Underside of a toy robot's foot, the same left and right, 200,000 a year. Measure from the front axle and the foot's centre plane; the floor is 14 mm below the axle.

Four wheels, 28 mm across, stand 15.5 to 20.5 mm to each side, on the front axle and on one 54.5 mm behind.

A gear case rests with its underside 10.8 mm below the axle, from 12.5 mm ahead to 60.5 mm behind and 2.6 to 13.9 mm to one side, and must not shift.

The foot's cover ends 4.5 mm below the axle and is 61 mm wide there, from 23 mm ahead to 74 mm behind. It has 5.5 mm spigots, 1.5 mm long, with pilots: at ±22.6 mm, 18.8 mm behind, and ±8.5 mm, 66 mm behind. Down each side of the cover runs a groove, 40.5 to 45 mm behind at its lower edge, which the tray carries on. A child may push the foot with 35 N.

This is a shallow tray that closes the foot and holds the drive in place. ABS, moulded in one straight pull, gives it a floor 1.7 mm thick and a rim stiff enough for kicks and pushes.

Its lowest face is 12.5 mm below the axle, so the wheels stand out by 1.5 mm and the tray clears a hard floor. Four openings, each 6 mm wide at the bottom, leave 0.4 mm inside and 0.6 mm outside each wheel.

The gear case stands on the floor of the tray. Five ribs 3 mm high surround it with 0.16 mm to spare at the floor and 0.19 mm at their top, so the push on the foot reaches the case through ribs and not through the wheels. Without draft these ribs would drag in the mould, so they taper toward the top by 0.6° a side, which takes only 0.03 mm off each side there.

The rim stands 0.9 mm outside the cover's edge. Four bosses take the cover's spigots, and the screws come from below in wells, with their heads well above the floor. Webs tie the two front bosses to the rim.

CAD program (CadQuery, mm):

```python
"""Sole. Heights run up from the floor and the toes point to -y; the front axle lies at y = -33, z = 14."""

import math
import cadquery as cq

WALL = 1.6
FILLET = WALL / 2  # inside corners between walls
DRAFT = 1
BOSS_DRAFT = 0.6
LEAD_IN = 0.3
CLEAR_D = 2.9
BOSS_D = 5.5
WELL_D = 5.6
WELL_BOSS_D = 8.4
WELL_FLOOR = 2
WELL_ROOT = 0.3  # round the floor of a well or socket: all that the screw's head or the spigot leaves
SPIGOT = 1.5


def tan(degrees):
    return math.tan(math.radians(degrees))


def whole(half):
    """A symmetric outline from its right half."""
    return half + [(-u, v, r) for u, v, r in reversed(half) if u]


def pairs(places):
    return [(s * u, v) for u, v in places for s in (1, -1)]


def inset(points, by):
    """The outline moved inward; its corner radii follow."""
    flat = [cq.Vector(u, v, 0) for u, v, _ in points]
    moved = []
    for k, p in enumerate(flat):
        a = (p - flat[k - 1]).normalized()
        b = (flat[(k + 1) % len(flat)] - p).normalized()
        q = p + cq.Vector(-a.y - b.y, a.x + b.x, 0) * (by / (1 + a.dot(b)))
        moved.append((q.x, q.y, points[k][2] - by))
    return moved


def outline(points, height):
    """A closed wire with straight sides and round corners."""
    at = [cq.Vector(u, v, height) for u, v, _ in points]
    arcs = []
    for k, p in enumerate(at):
        a, b = at[k - 1] - p, at[(k + 1) % len(at)] - p
        turn = math.pi - a.getAngle(b)
        back = min(points[k][2] * math.tan(turn / 2), 0.48 * a.Length, 0.48 * b.Length)
        start, end = p + a.normalized() * back, p + b.normalized() * back
        w = math.cos(turn / 2)
        arcs.append((start, (start + p * (2 * w) + end) * (1 / (2 + 2 * w)), end))
    edges = []
    for arc, following in zip(arcs, arcs[1:] + arcs[:1]):
        edges.append(cq.Edge.makeThreePointArc(*arc))
        edges.append(cq.Edge.makeLine(arc[2], following[0]))
    return cq.Wire.assembleEdges(edges)


def form(*levels):
    """A loft through levels (height, outline)."""
    wires = [outline(points, height) for height, points in levels]
    return cq.Workplane(obj=cq.Solid.makeLoft(wires, True))


def pad(u0, u1, v0, v1, root, tip, draft=DRAFT):
    """A block from the height root to tip, which narrows toward tip (widens, if draft is negative)."""
    by = 2 * abs(tip - root) * tan(draft)
    return (
        cq.Workplane("XY", origin=((u0 + u1) / 2, (v0 + v1) / 2, root))
        .rect(u1 - u0, v1 - v0)
        .workplane(offset=tip - root)
        .rect(u1 - u0 - by, v1 - v0 - by)
        .loft(ruled=True)
    )


def turned(*profile):
    """A revolve about the z axis, from steps (diameter, height)."""
    points = [(0, profile[0][1])] + [(d / 2, h) for d, h in profile] + [(0, profile[-1][1])]
    return (
        cq.Workplane("XZ")
        .polyline(points)
        .close()
        .revolve(360, (0, 0, 0), (0, 1, 0))
        .rotate((0, 0, 0), (0, 0, 1), 37)
    )


SOLE_Z = (1.5, 9.5)
SOLE_FLOOR = 3.2
FOOT = whole([(0, -57.4, 80), (25.2, -50.6, 3), (28.6, -28, 60), (30.4, 8, 60), (30.4, 30, 5), (24, 41, 5)])
SOLE_SCREWS = pairs([(22.6, -14.2), (8.5, 33)])
WHEEL_D, WHEEL_X, WHEEL_W = 28, 15.5, 5
AXLES = [(-33, WHEEL_D / 2), (21.5, WHEEL_D / 2)]  # driven, idle; y, z
CASE_X = (2.6, 4.3, 12.5, 13.9)  # motor's face, chamber, lid
CASE_Y = (-45.5, 27.5)

rim = inset(FOOT, -0.9)
skin = form((SOLE_Z[1], rim), (SOLE_Z[0] + 0.8, inset(rim, 0.2)), (SOLE_Z[0], inset(rim, 0.9)))
groove = pad(30, 34, 7.5, 12, 0, 10)
skin = skin.cut(groove).cut(groove.mirror("YZ"))

inner = inset(rim, 2.6)
room = form((SOLE_Z[1], inner), (SOLE_FLOOR, inset(inner, (SOLE_Z[1] - SOLE_FLOOR) * tan(DRAFT))))
x, y = SOLE_SCREWS[0]
web = pad(x + 3.2, x + 7, y - 2.4, y + 2.4, SOLE_Z[1], SOLE_Z[0], -DRAFT)  # ties the front bosses to the rim
room = room.cut(web).cut(web.mirror("YZ"))

# Screw bosses, left standing in the room
height = SOLE_Z[1] - SOLE_Z[0]
post = turned((WELL_BOSS_D, SOLE_Z[1]), (WELL_BOSS_D + 2 * height * tan(BOSS_DRAFT), SOLE_Z[0]))
for x, y in SOLE_SCREWS:
    room = room.cut(post.translate((x, y, 0)))
room = room.faces("<Z").edges().fillet(FILLET)

sole = skin.cut(room)

for y, _ in AXLES:
    gap = pad(WHEEL_X - 0.5, WHEEL_X + WHEEL_W + 0.7, y - 10.4, y + 10.4, 9, 0, BOSS_DRAFT)
    sole = sole.cut(gap).cut(gap.mirror("YZ"))  # the wheels stand out here

ribs = [(CASE_X[0] - 1.5, CASE_X[0] - 0.15, y - 3, y + 3) for y in (-40, 14)]
ribs += [(CASE_X[3] + 0.15, CASE_X[3] + 1.5, -12, 0)]
ribs += [(4, 13, CASE_Y[0] - 1.5, CASE_Y[0] - 0.15), (CASE_X[0], 13, CASE_Y[1] + 0.15, CASE_Y[1] + 1.5)]
for rib in ribs:
    sole = sole.union(pad(*rib, SOLE_FLOOR - 1, SOLE_FLOOR + 3, BOSS_DRAFT))  # the gear case's nest

# Sockets for the spigots above, and the sunk holes for screw heads below
floor = SOLE_Z[1] - SPIGOT
seat = floor - WELL_FLOOR
socket = turned(
    (BOSS_D + 0.1 + 2 * LEAD_IN, SOLE_Z[1]),
    (BOSS_D + 0.1, SOLE_Z[1] - LEAD_IN),
    (BOSS_D + 0.1, floor),
).edges("<Z").fillet(WELL_ROOT)
well = turned(
    (CLEAR_D, floor),
    (CLEAR_D, seat),
    (WELL_D, seat),
    (WELL_D + 2 * seat * tan(BOSS_DRAFT), 0),
).edges(cq.selectors.RadiusNthSelector(1)).fillet(WELL_ROOT)
for x, y in SOLE_SCREWS:
    sole = sole.cut(socket.translate((x, y, 0))).cut(well.translate((x, y, 0)))

result = sole
```
